A small welding positioner has a welded bed beside its spindle. An upright web carries the tailstock's rails; this part, one above the web and one below, makes the web into a stiff beam.

- Datum: the headstock's seating plane (lengths, plus toward the headstock) and the spindle's axis (distances to the side).
- Web: 19.5 mm thick and 106 mm high, from -1178 to -19.5 mm. Its rail face is 196 mm from the axis, and nothing may stand proud of it.
- Headstock end plate: from -19.5 to 0 mm, between 135 and 272 mm from the axis.
- The headstock's side lies 271 mm from the axis.
- Feet are welded on at -1178 mm and, beside the headstock, at +80 mm.
- Load: half of a 50 kg workpiece, anywhere along the rails.
- 20 a year.

Web and flanges form a channel. The flanges start flush with the rail face and reach 180 mm away from the work, so rails and tailstock stay clear.

At 12 mm thick the pair supplies most of the stiffness: 2 x 180 x 12 x 59² = 15 million mm⁴, against about 2 million for the web. Under 245 N at mid-length the bed bends by well under 0.01 mm, though it twists more.

The second foot stands beside the headstock, so the plate can't simply end at the web. A tongue 104 mm wide runs on to +80 mm, and a notch makes room for the end plate. The tongue's inner edge is 272 mm from the axis, which keeps it 1 mm off the headstock's side.

S235 suits the welding. Laser cutting gives the stepped outline in one pass, and the plate has no holes, so the same piece serves above and below.

The part in build123d (millimetres):

```python
"""Bed flange."""

from functools import cache
from build123d import *

RIGHT, BACK, UP = Vector(1, 0, 0), Vector(0, 1, 0), Vector(0, 0, 1)


def span(size, middle=0):
    """The two ends of a size about its middle."""
    return (middle - size / 2, middle + size / 2)


HEAD_NEAR = -271
BED_T = 12
BED_NEAR = -376
BED_FACE = -196
BED_END = -1178
BED_LAP = 80
BED_PLATE_T = 19.5


def sweep_along(axis, sketch, ends, mode=Mode.ADD):
    """Extrudes a sketch between two ends on an axis; it is drawn in the other two coordinates."""
    plane, way = {"X": (Plane.YZ, RIGHT), "Y": (Plane.XZ, BACK), "Z": (Plane.XY, UP)}[axis]
    extrude(Pos(way * ends[0]) * (plane * sketch), ends[1] - ends[0], dir=way, mode=mode)


def outline(corners):
    """A polygon; a third number rounds that corner."""
    with BuildSketch() as sketch:
        Polygon(*[c[:2] for c in corners], align=None)
        for x, y, radius in (c for c in corners if len(c) == 3):
            fillet(sketch.vertices().sort_by_distance((x, y, 0))[0], radius)
    return sketch.sketch


def plate(axis, corners, ends, mode=Mode.ADD):
    sweep_along(axis, outline(corners), ends, mode)


@cache
def make_bed_flange():
    with BuildPart() as flange:
        plate("Z", [(BED_END, BED_NEAR), (BED_LAP, BED_NEAR), (BED_LAP, HEAD_NEAR - 1), (-BED_PLATE_T, HEAD_NEAR - 1), (-BED_PLATE_T, BED_FACE), (BED_END, BED_FACE)], span(BED_T))
    return flange.part


result = make_bed_flange()
```
